- A blunt cover behind a screw drum. It lets the robot back into walls and rubble without catching, and adds no dead weight in water.
- Datum: drum axis; z = 0 on the arm's inner face, z pointing astern.
- The arm inside: round eye 44 mm across, 11 thick, with a bar 24 mm wide leaving toward +x. Over eye and bar a foot, also 24 mm wide, rises to z = 32. It runs from x = -12 to x = 50, where a cable gland comes out. Beside it four M4 screw heads stand on the eye, up to z = 15 and within 19.5 mm of the axis.
- The eye has two radial M4 threads, 8 deep, at ±45° from +x, z = 6.
- The drum's core ends 98 mm across, 4 mm before z = 0.
- Room astern: 70 mm from z = 0.
- Knocks from a 16 kg robot at walking pace or less; grit, sewage, -20 to 55 °C.
- Yearly need: 200.

Knocks and grit call for a tough plastic, and HDPE is also lighter than water. At 200 a year it is turned from rod, and the openings are milled.

The outside starts at 96 mm, just under the drum's 98, and curves over 60 mm into a tip of 23 mm radius. A 44.6 mm socket slips over the arm's eye with 0.3 mm of play. A slot 24.6 mm wide toward +x, 32.3 deep, passes the bar and its foot.

Behind the socket the inside is bored in steps from 70 down to 44.6 mm. They follow the outside and leave walls of about 3.4 mm or more. This hollow can be filled with foam, so it carries less water. The foam is poured round a mandrel that fills the slot and 44.6 mm about the axis up to z = 32.3, which keeps room for the foot and the screw heads. About 17 cm³ round them stays open and floods, which adds no weight under water. The last 20 mm at the tip stay solid, where the blows land.

Two 7.6 mm wells at ±45° sink the M4 heads, with 5 mm of plastic under each.

The part in build123d (millimetres):

```python
"""Tail cone."""

import math
from build123d import *

CLEAR = {1.6: 1.8, 2: 2.4, 2.5: 2.9, 3: 3.4, 4: 4.5, 5: 5.5}  # ISO 273, medium
CONE_R, NOSE_L, TAIL_L, CONE_TIP_R, CONE_TIP_FROM = 48, 71, 60, 23, 42
CONE_PLAY, CONE_SEAT, CONE_BORE_SHORT = 0.3, 14, 20
CONE_STEPS = {NOSE_L: [(77, 20), (71, 28), (63, 36), (55, 44)], TAIL_L: [(70, 20), (64, 26), (57, 32), (50, 37)]}  # the hollow's diameters and depths
CONE_SCREW_Z, CONE_SCREW_ANGLE, CONE_SOCKET, CONE_HOLE_D = 6, 45, 5, 7.6
ARM_W = 24
EYE_D = 44
EYE_T = 11
EYE_BLEND = 4.2
FOOT_L = 32
UP = (Align.CENTER, Align.CENTER, Align.MIN)
DOWN = (Align.CENTER, Align.CENTER, Align.MAX)


def polar(radius, angle):
    return radius * math.cos(math.radians(angle)), radius * math.sin(math.radians(angle))


def facing(origin, z_dir, x_dir=None):
    """A place whose z looks along z_dir."""
    return Plane(origin=origin, x_dir=x_dir, z_dir=z_dir).location


def radial(radius, angle, z):
    """A place on a round face about z, looking outward."""
    return facing((*polar(radius, angle), z), (*polar(1, angle), 0), (0, 0, 1))


def bore(d, depth):
    Cylinder(d / 2, depth, align=DOWN, mode=Mode.SUBTRACT)


def section(*points):
    """Half of a turned piece, as (diameter, z) corners, for revolving about z."""
    with BuildSketch(Plane.XZ) as half:
        corners = [(d / 2, z) for d, z in points]
        twice_area = sum(a[0] * b[1] - b[0] * a[1] for a, b in zip(corners, corners[1:] + corners[:1]))
        Polygon(*(corners if twice_area > 0 else corners[::-1]), align=None)
    return half.sketch


def plug(corners):
    return section((0, corners[0][1]), *corners, (0, corners[-1][1]))


def bullet(length):
    """Half of a cone's outline: a flank arc that runs into a round tip."""
    across, along = polar(CONE_TIP_R, CONE_TIP_FROM)
    joint = (across, length - CONE_TIP_R + along)
    with BuildSketch(Plane.XZ) as half:
        with BuildLine():
            Polyline((0, length), (0, 0), (CONE_R, 0))
            TangentArc(joint, (CONE_R, 0), tangent=polar(1, CONE_TIP_FROM - 90))
            RadiusArc(joint, (0, length), -CONE_TIP_R)
        make_face()
    return half.sketch


SOCKET_D = EYE_D + 2 * CONE_PLAY
CONE_WELLS = [radial(SOCKET_D / 2 + CONE_SOCKET, way * CONE_SCREW_ANGLE, CONE_SCREW_Z) for way in (-1, 1)]


def cone_hollow(length):
    """A cone's bore behind the socket for the arm's eye: steps that follow the outside."""
    steps = [*CONE_STEPS[length], (SOCKET_D, length - CONE_BORE_SHORT)]
    return [(d, z) for (d, to), (_, start) in zip(steps, [(0, CONE_SEAT), *steps]) for z in (start, to)]


def arm_slot(depth):
    Box(CONE_R + 1, ARM_W + 2 * CONE_PLAY, depth + CONE_PLAY, align=(Align.MIN, Align.CENTER, Align.MIN), mode=Mode.SUBTRACT)


def eye_outline(reach, play=0):
    """The arm seen along the drum: the round eye, blended into the bar."""
    with BuildSketch() as outline:
        Circle(EYE_D / 2 + play)
        Rectangle(reach, ARM_W + 2 * play, align=(Align.MIN, Align.CENTER))
        fillet(outline.vertices().filter_by_position(Axis.X, 1, EYE_D / 2), EYE_BLEND - play)
    return outline.sketch


length = TAIL_L
arm_depth = FOOT_L

with BuildPart() as shell:
    revolve(bullet(length), Axis.Z)
    revolve(plug([(SOCKET_D, 0), (SOCKET_D, CONE_SEAT), *cone_hollow(length)]), Axis.Z, mode=Mode.SUBTRACT)
    extrude(eye_outline(CONE_R + 1, CONE_PLAY), min(arm_depth, EYE_T) + CONE_PLAY, mode=Mode.SUBTRACT)
    arm_slot(arm_depth)
    with Locations(*CONE_WELLS):
        Cylinder(CONE_HOLE_D / 2, CONE_R, align=UP, mode=Mode.SUBTRACT)
        bore(CLEAR[4], 2 * CONE_SOCKET)

result = shell.part
```
